In a gripper with a hollow piston, this hidden part closes the top of the cylinder and carries three bell cranks. Heights are from the gripper's mounting face, angles from one jaw.

- Body: 80 mm bore up to 38, then a 76 mm cavity with its ceiling at 51.5. Three M3 screws come down through the ceiling on radius 22, at 60, 180 and 300°. A 3 mm pin on radius 22.75 at 45° sets the angle.
- Piston: stops against this part at 32.3. Its 37.9 mm sleeve slides through.
- Cranks at 0, 120 and 240°: 7 mm thick, pivot at radius 32.3 and height 47, on hardened 5 x 20 mm pins. They swing 39° and reach in to the sleeve. Each pivot carries up to 1,620 N.
- The pins must come out again to renew the sleeve's seal.
- Air below at 6.9 bar; no leaks to bore or sleeve.

500 a year.

Sealing and pivots share one turned piece, so the cranks keep their place to the sleeve. Its lower end is a flange 79.9 mm across and 5.5 mm thick, with an O-ring outside for the bore and one inside for the sleeve.

Above it, milling leaves a 53 mm core and three lugs. The tops of core and lugs seat on the cavity's ceiling, where the three screws hold them. In a closing grip the air pushes the flange up with 2,690 N, but the cranks pull the pivots down as hard. The flange stays 0.2 mm below the body's step, so only one face locates.

Slots 7.3 mm wide take the cranks. Each pin sits in both cheeks, 12.7 mm in all, at 1,620/(5 × 12.7) = 26 MPa. That load, and the press fits, call for 7075-T6.

The pivot holes are reamed 20 mm deep in line through both cheeks. Behind them the lug is 3.5 mm thick, which stops the pin. A 3 mm hole goes on through, so a punch can drive the pin out.

The part in CadQuery (millimetres):

```python
"""Lever carrier B."""

import math
import cadquery as cq

PITCH = {3: 0.5}  # ISO 261 coarse
CORE = {3: 2.5}  # tap drills
GLAND = {1.5: (1.2, 2), 2: (1.72, 2.65)}  # O-ring cord: groove depth from the mating face, width; 1.5 is static, the others slide
DRILL_POINT, JIG_POINT = 140, 118  # carbide drills on mill and lathe, steel ones in a jig
REAM_STOCK, REAM_RUNOUT = 0.2, 0.6
LEAD, BREAK = 0.5, 0.3  # lead-in chamfers, broken edges
SPIGOT_PLAY = 0.1
PRESS = 0.02  # a dowel's press hole is reamed this much under
JAWS = (0, 120, 240)
BAYS = (60, 180, 300)  # midway between the jaws


class Hole:
    def __init__(self, kind, d, depth, through=False, mouth=0, point=DRILL_POINT):
        self.kind, self.d, self.depth = kind, d, depth
        self.through, self.mouth, self.point = through, mouth, point


PIVOT_PIN = (5, 20)
CARRIER_PIN = (3, 20)
CARRIER_PIN_IN = 6
CARRIER_PIN_HOLE = Hole("ream", CARRIER_PIN[0] - PRESS, CARRIER_PIN_IN, mouth=BREAK)


class B:
    height = 71.5
    ring_screw_r = 22
    bore, roof, seal = 80, 32.3, (77, 1.5)
    step_z, cavity_d, cavity_z = 38, 76, 51.5
    pivot_x, pivot_z = 32.3, 47
    lever_t, lever_play = 7, 0.15
    sleeve_d = 38
    sleeve_seal = (38, 2)
    flange_top, core_d, fork_z = step_z - 0.2, 53, 38.4
    lug_w, lug_back = PIVOT_PIN[1], 3.5  # the pivot pin stops on the lug's back
    carrier_thread, pivot_hole = Hole("tap", 3, 9, mouth=BREAK), Hole("ream", PIVOT_PIN[0] - PRESS, lug_w, mouth=BREAK, point=JIG_POINT)
    punch_hole = Hole("drill", 3, lug_w + lug_back, True, point=JIG_POINT)  # through it the pivot pin is driven out, to renew the sleeve's seal
    pin_r, pin_at = (core_d + sleeve_d) / 4, 45  # the carrier's pin finds the body before the levers reach their windows


def polar(r, angle):
    return r * math.cos(math.radians(angle)), r * math.sin(math.radians(angle))


def ring_of(r, angles):
    return [polar(r, a) for a in angles]


def turned(points):
    """A turned piece from its half section (r, z)."""
    return cq.Workplane("XZ").polyline(points).close().revolve(360, (0, 0, 0), (0, 1, 0))


def groove(root_r, open_r, z, width):
    low, high = z - width / 2, z + width / 2
    return turned([(root_r, low), (open_r, low), (open_r, high), (root_r, high)])


def outer_gland(bore, ring, z):
    """Root radius, mouth radius, middle and width of an O-ring groove on a piston or spigot."""
    depth, width = GLAND[ring[1]]
    return bore / 2 - depth, bore / 2, z, width


def inner_gland(rod, ring, z):
    depth, width = GLAND[ring[1]]
    return rod / 2 + depth, rod / 2 - 0.1, z, width


def pilot_drill(hole):
    """Diameter and full-diameter depth of the drill that goes first."""
    if hole.kind == "tap":
        return CORE[hole.d], hole.depth + 3 * PITCH[hole.d]
    if hole.kind == "ream":
        return round(hole.d - REAM_STOCK, 1), hole.depth + REAM_RUNOUT
    return hole.d, hole.depth


def point_of(d, angle=DRILL_POINT):
    return d / 2 / math.tan(math.radians(angle / 2))


def cutter(hole):
    """The room that a hole takes, from just above z = 0 downward."""
    r, (d, depth) = hole.d / 2, pilot_drill(hole)
    points = [(0, BREAK), (r + hole.mouth, BREAK)]
    if hole.mouth:
        points += [(r + hole.mouth, 0), (r, -hole.mouth)]
    points += [(r, -hole.depth)]
    if depth > hole.depth:
        points += [(d / 2, -hole.depth), (d / 2, -depth)]
    points += [(0, -depth - (0 if hole.through else point_of(d, hole.point)))]
    return turned(points)


def about_z(body, angle):
    return body.rotate((0, 0, 0), (0, 0, 1), angle)


def carrier_outside():
    r, hub = (B.bore - SPIGOT_PLAY) / 2, B.cavity_d / 2 - 0.2
    return [(r - BREAK, B.roof), (r, B.roof + BREAK), (r, B.flange_top - LEAD), (r - LEAD, B.flange_top), (hub, B.flange_top), (hub, B.cavity_z - LEAD), (hub - LEAD, B.cavity_z)]


def carrier_bore():
    r = B.sleeve_d / 2
    return [(r + BREAK, B.cavity_z), (r, B.cavity_z - BREAK), (r, B.roof + LEAD), (r + LEAD, B.roof)]


def carrier_glands():
    z = (B.roof + B.flange_top) / 2
    return outer_gland(B.bore, B.seal, z), inner_gland(B.sleeve_d, B.sleeve_seal, z + 0.2)


def carrier_lugs():
    lugs = cq.Workplane("XY", origin=(0, 0, B.flange_top)).circle(B.core_d / 2).extrude(B.height)
    lug = (
        cq.Workplane("XY")
        .box(B.bore / 2, B.lug_w + B.lug_back, B.height, centered=False)
        .translate((0, -B.lug_w / 2, B.flange_top))
    )
    for a in JAWS:
        lugs = lugs.union(about_z(lug, a))
    return (
        lugs.edges("|Z")
        .filter(lambda e: abs(math.hypot(e.Center().x, e.Center().y) - B.core_d / 2) < 0.01)
        .fillet(3.2)
    )


def carrier_pattern():
    return [(B.carrier_thread, ring_of(B.ring_screw_r, BAYS)), (CARRIER_PIN_HOLE, [polar(B.pin_r, B.pin_at)])]


carrier = turned(carrier_outside() + carrier_bore())
for sizes in carrier_glands():
    carrier = carrier.cut(groove(*sizes))

around_lugs = (
    cq.Workplane("XY", origin=(0, 0, B.flange_top))
    .circle(B.bore)
    .extrude(B.height)
    .cut(carrier_lugs())
)
carrier = carrier.cut(around_lugs)

fork = (
    cq.Workplane("XY")
    .box(B.bore, B.lever_t + 2 * B.lever_play, B.height, centered=(False, True, False))
    .translate((0, 0, B.fork_z))
)
for a in JAWS:
    carrier = carrier.cut(about_z(fork, a))

for hole in (B.pivot_hole, B.punch_hole):
    tool = (
        cutter(hole)
        .rotate((0, 0, 0), (1, 0, 0), 90)
        .translate((B.pivot_x, -B.lug_w / 2, B.pivot_z))
    )
    for a in JAWS:
        carrier = carrier.cut(about_z(tool, a))

for hole, points in carrier_pattern():
    for x, y in points:
        carrier = carrier.cut(cutter(hole).translate((x, y, B.cavity_z)))

result = carrier
```
